- Joins the sixteen ends of eight motor coils into two phases of 3 A, and connects them to the motor cable.
- Datum: the motor's axis; the first pole points up (y), the others follow every 45°.
- Coil ends: 0.63 mm wire, standing at x = -4.5 and +5.78, y = 19.4, repeated for each pole.
- Support: an insulating fence with eight pegs of 1.2 mm, 26.2 mm from the axis, midway between the poles.
- Room: inside an octagon 25.3 mm from the axis to its flats, outside 36.5 mm diameter. At the top the housing has an opening 18 mm wide.
- Cable connector: four pins of 1.5 mm at 3.96 mm pitch, in a row at y = 31.5, outside the housing; its body is 16 mm wide.
- Wire tips may stand 0.6 mm above the board, which starts 5.6 mm and must end by 6.4 mm from the stack.
- Quantity: 20,000 a year.

Sixteen ends in a ring and one connector outside the housing suggest a ring with a tab. Etched FR4 of 0.8 mm fills the height allowed and lets the two phases run on opposite sides.

The ring is an octagon, 24.9 mm from the axis to its flats, with a bore of 37.2 mm. That leaves 6.3 mm of width at the flats for 3 A tracks.

The coil holes are 1 mm for 0.63 mm wire, so all sixteen ends enter together. Eight open notches, 1.4 mm wide, take the 1.2 mm pegs with 0.1 mm on each side and align the board before the wires reach their holes.

The tab is 16 mm wide, as wide as the connector, and passes the opening with 1 mm on each side. It ends at 34.5 mm, 3 mm beyond the row of four 1.7 mm pin holes. Its inner corners are rounded by 0.8 mm.

The part in CadQuery (millimetres):

```python
"""Winding board. z = 0 is the face that lies on the fence, 5.6 mm from the stack, and z points away from the stack."""

import math
import cadquery as cq

POLES = 8
OCTAGON_R = 3.3
WIRE_NOTCH_AT = 19.4
FENCE_PEG_AT = 26.2
WIRE_PITCH = 0.64
FIRST_LAYER = 4.5  # from the middle of the pole
COIL_START = (-FIRST_LAYER, WIRE_NOTCH_AT)
COIL_FINISH = (FIRST_LAYER + 2 * WIRE_PITCH, WIRE_NOTCH_AT)
RING_BOARD_T = 0.8
RING_BOARD_BORE, RING_BOARD_OUT = 37.2, 24.9
TAB_W, TAB_TOP = 16, 34.5
TAIL_HOLE = 1
PEG_NOTCH_W, PEG_NOTCH_PLAY = 1.4, 0.2
PHASE_AT = 31.5
PHASE_PITCH = 3.96
PHASE_HOLE = 1.7
PHASE_PINS = [((k - 1.5) * PHASE_PITCH, PHASE_AT) for k in range(4)]


def turned(point, degrees):
    c, s = math.cos(math.radians(degrees)), math.sin(math.radians(degrees))
    return (point[0] * c - point[1] * s, point[0] * s + point[1] * c)


POLE_ANGLES = [k * 360 / POLES for k in range(POLES)]
COIL_TAILS = [turned(p, a) for a in POLE_ANGLES for p in (COIL_START, COIL_FINISH)]


def octagon(apothem, thickness, corner_r=OCTAGON_R):
    return (
        cq.Workplane("XY")
        .polygon(POLES, 2 * apothem / math.cos(math.pi / POLES))
        .extrude(thickness)
        .edges("|Z")
        .fillet(corner_r)
        .rotate((0, 0, 0), (0, 0, 1), 180 / POLES)
    )


tab = (
    cq.Workplane("XY")
    .box(TAB_W, TAB_TOP, RING_BOARD_T, centered=(True, False, False))
    .edges("|Z")
    .fillet(1)
)

board = (
    octagon(RING_BOARD_OUT, RING_BOARD_T)
    .union(tab)
    .edges(
        cq.selectors.BoxSelector(
            (-TAB_W / 2 - 0.1, RING_BOARD_OUT - 0.1, -1),
            (TAB_W / 2 + 0.1, RING_BOARD_OUT + 0.1, RING_BOARD_T + 1),
        )
    )
    .edges("|Z")
    .fillet(0.8)
    .pushPoints([(0, 0)])
    .circle(RING_BOARD_BORE / 2)
    .cutBlind(RING_BOARD_T)
    .polarArray(FENCE_PEG_AT - PEG_NOTCH_PLAY + 1, 180 / POLES, 360, POLES)
    .slot2D(2 + PEG_NOTCH_W, PEG_NOTCH_W)
    .cutBlind(RING_BOARD_T)
    .pushPoints(COIL_TAILS)
    .circle(TAIL_HOLE / 2)
    .cutBlind(RING_BOARD_T)
    .pushPoints(PHASE_PINS)
    .circle(PHASE_HOLE / 2)
    .cutBlind(RING_BOARD_T)
)

result = board
```
